Design the rod that links a steering rack to a wheel's steering arm on a small delivery vehicle. At each end it takes a bought ball joint with an M14 shank, 24 mm long; the shank starts at a shoulder 24 mm from the ball's centre. With the wheels straight the ball centres are 175.4 mm apart. The inner joint is screwed home against the rod. The outer one sets the toe: it is locked by a thin M14 nut, 7 mm high and 21 mm across flats, and needs 3 mm of free thread beside the nut. The rack's rubber bellows grips the rod with a 20 mm cuff, 32 to 42 mm from the rod's inner end. The rack can push or pull with 3.1 kN along the rod. Spray and salt reach it. Quantity: 120 a year.

The length follows from the joints: 175.4 - 2 x 24 - 7 - 3 = 117.4 mm.

I start from thick-walled C45 tube, 20 mm outside and 12 mm inside. The bore is already the tapping size for M14, so the lathe only faces, chamfers and taps, with no deep drilling. Both ends are threaded 28 mm deep, which takes the whole 24 mm shank with 4 mm to spare. At the outer end nut and free thread leave 14 mm engaged, one diameter.

The weakest section is over the thread, where 3 mm of wall remains: 160 mm², or 19 MPa at 3.1 kN. The outside could be thinner for strength, but 20 mm fits the bellows' cuff and gives the 21 mm nut a broad face to lock on. Zinc plating guards against salt. The toe is set on the vehicle, where no vice reaches, and on a plain round rod pliers would slip and scar the zinc, so the nut couldn't be locked reliably. The rod therefore has two milled flats for a spanner, 17 mm across, from 60 to 72 mm from the inner end, clear of cuff and threads. They leave 2.5 mm of wall and 180 mm², still more than over the thread.

The part in build123d (millimetres):

```python
"""Tie rod."""

from build123d import *

TYRE_R = 235
KINGPIN_X = 320
UPRIGHT_HALF = 91
STUD_RISE = 26
SOCKET_REACH = 24
STEER_ARM_IN = 22
STEER_ARM_L = 98
RACK_HALF = 96
RACK_Y = 103
STOP_T = 2.5
TIE_OUTER = Vector(KINGPIN_X - STEER_ARM_IN, STEER_ARM_L, TYRE_R + UPRIGHT_HALF - STUD_RISE)
TIE_INNER = Vector(RACK_HALF + STOP_T + STUD_RISE, RACK_Y, 325)
JAM_NUT_H = 7
TOE_PLAY = 3
TIE_ROD_L = (TIE_OUTER - TIE_INNER).length - 2 * SOCKET_REACH - JAM_NUT_H - TOE_PLAY
FLATS, FLATS_Z, FLATS_L = 17, 66, 12  # size across, middle from the inner end, and length: a spanner holds the rod while the toe is locked


def turned(*profile):
    """A body of revolution about z from (diameter, z) corners."""
    with BuildPart() as body:
        with BuildSketch(Plane.XZ):
            Polygon(*[(d / 2, z) for d, z in profile], align=None)
        revolve(axis=Axis.Z)
    return body.part


with BuildPart() as rod:
    add(turned((14, 0), (19, 0), (20, 0.5), (20, TIE_ROD_L - 0.5), (19, TIE_ROD_L), (14, TIE_ROD_L), (14, TIE_ROD_L - 28), (12, TIE_ROD_L - 28), (12, 28), (14, 28)))
    with Locations(*[(s * (FLATS / 2 + 5), 0, FLATS_Z) for s in (1, -1)]):
        Box(10, 30, FLATS_L, mode=Mode.SUBTRACT)

result = rod.part
```
